Six lift rotors on a cargo drone each need a hub that hangs two folding blades from the motor, 240 a year. From the rotor axis and the blades' middle plane, the motor's flat seat is 6.8 mm up, with a 5.96 mm pilot that reaches down to that plane and M3 threads 9 mm to each side; the blades are 5.6 mm thick with 1 mm washers above and below, and turn on shoulder bolts, with a shoulder 5 mm thick and 12 mm long, 20 mm from the axis, at right angles to the threads, while a separate 2 mm plate supports the bolts from 3.8 mm below. At 4,600 rpm each blade pulls outward with about 1 kN, the rotor lifts 84 N and takes 2.7 N m, and the blades must fold 109° either way and stop there, outdoors in rain.

The outward pull of the blades dominates. The hub shares it about equally with the lower plate, so each bolt presses on the hub with about 500 N / (5 x 3 mm) = 33 MPa. Aluminium 6061-T6 takes that easily, and anodising keeps the rain off it.

I mill hub and spacer from one block, so the blade gap depends on one part only. The upper plate is 3 mm thick, 62 mm long and 28 mm wide, with 8.5 mm of metal beyond each bolt hole. Below it stands a boss 7.6 mm high, exactly blade plus two washers. The boss is 14 mm wide between the blades and 26 mm long, and its flanks are the stop for folding.

A 6 mm bore sits on the motor's pilot and centres the rotor. Two 3.4 mm holes pass the M3 screws through plate and boss. Lift presses the hub against the motor's seat, so the screws carry little of it.

The part in CadQuery (millimetres):

```python
"""Rotor hub. A plate with a boss between the blades, which is also their stop. The stack is 0.6 higher than the bolts' shoulder, so the lock nuts set the friction."""

import math
import cadquery as cq

PIVOT_R = 20
HUB_W = 26
HUB_T = 3
HUB_BOSS = 14
HUB_GAP = 7.6
HUB_SCREWS = 18
PILOT_D = 6
BOLT_D = 5


def ring(radius, angles):
    return [(radius * math.cos(math.radians(a)), radius * math.sin(math.radians(a))) for a in angles]


HUB_PIVOTS, HUB_HOLES = ring(PIVOT_R, (0, 180)), ring(HUB_SCREWS / 2, (90, 270))
HUB_L = 2 * PIVOT_R + HUB_W - 4

plate = cq.Workplane("XY").workplane(offset=HUB_GAP / 2).slot2D(HUB_L, HUB_W + 2).extrude(HUB_T)
boss = cq.Workplane("XY").slot2D(HUB_W, HUB_BOSS, 90).extrude(HUB_GAP / 2, both=True)

result = (
    plate.union(boss)
    .faces(">Z")
    .workplane(origin=(0, 0, 0))
    .hole(PILOT_D)
    .pushPoints(HUB_PIVOTS)
    .hole(BOLT_D)
    .faces(">Z")
    .workplane(origin=(0, 0, 0))
    .pushPoints(HUB_HOLES)
    .hole(2 * 1.7)
)
```
